- Bottom layer of the fixed base of a hand-pushed telescope. The whole 27 kg stands on it, on damp grass or paving.
- Datum: board centre, x to the right, y forward.
- Below: three feet, 50.8 mm square and 18 mm thick, centred at (±174.6, 158.75) and (0, −158.75). Two 4 × 30 mm countersunk screws come up through each, 12 mm either side of its centre in x.
- Above: a 400 × 368 mm board, 18 mm thick, glued on face to face.
- An M10 pivot bolt comes down at (0, 25.4). Its tip ends 24.5 mm below this board's top face. It takes a 30 × 2.5 mm washer and a locknut 16 mm across flats and 11.4 mm high, which must stay off the ground and be reachable with a socket.
- 50 a year.

The board has to spread three foot loads and hide a nut. I rout it from 18 mm plywood and varnish it. The outline, 400 × 368 mm, matches the board above and brings the front feet flush with the corners.

The bolt passes a 10.5 mm hole. From below, a recess 34 mm across and 12 mm deep takes washer and nut with room for a socket. It leaves 6 mm of wood here, and 24 mm under the washer with the upper board. The nut stands 1.9 mm out of the recess and the bolt's tip 6.5 mm below the board, so the 18 mm feet keep the tip 11.5 mm off the ground.

The foot screws reach 12 mm into the board. Their 2.8 mm pilot holes are 12.5 mm deep and stop 5.5 mm short of the glued face.

The model, in OpenSCAD:

```openscad
/* Lower ground board, drawn upside down: the glued face lies on z = 0, the underside with nut recess and foot screw holes at z = PLY. */

$fn = 96;

INCH = 25.4;
PLY = 18; // plywood sold as 3/4 in
PILOT = 2.8;
FACE_SCREW = 30;
BOARD_W = 15.75 * INCH;
BOARD_D = 14.5 * INCH;
PIVOT_AHEAD = INCH; // of the board centres
FOOT = 2 * INCH;
FEET = [
    [-(BOARD_W - FOOT) / 2, (BOARD_D - FOOT) / 2],
    [(BOARD_W - FOOT) / 2, (BOARD_D - FOOT) / 2],
    [0, -(BOARD_D - FOOT) / 2]
];
FOOT_SCREWS = [[-12, 0], [12, 0]];
BOLT_HOLE = 10.5;
NUT_RECESS_D = 34;
NUT_RECESS = 12;
eps = 0.01;

function pilot_depth(screw, through) = screw - through + 0.5;

// Blind hole going down from the underside at z = PLY
module hole(d, depth) {
    translate([0, 0, PLY - depth])
        cylinder(d = d, h = depth + eps);
}

module board() {
    difference() {
        translate([-BOARD_W / 2, -BOARD_D / 2, 0])
            cube([BOARD_W, BOARD_D, PLY]);

        translate([0, PIVOT_AHEAD, 0]) {
            hole(BOLT_HOLE, PLY + eps);
            hole(NUT_RECESS_D, NUT_RECESS);
        }

        for (foot = FEET, screw = FOOT_SCREWS)
            translate(foot + screw)
                hole(PILOT, pilot_depth(FACE_SCREW, PLY));
    }
}

board();
```
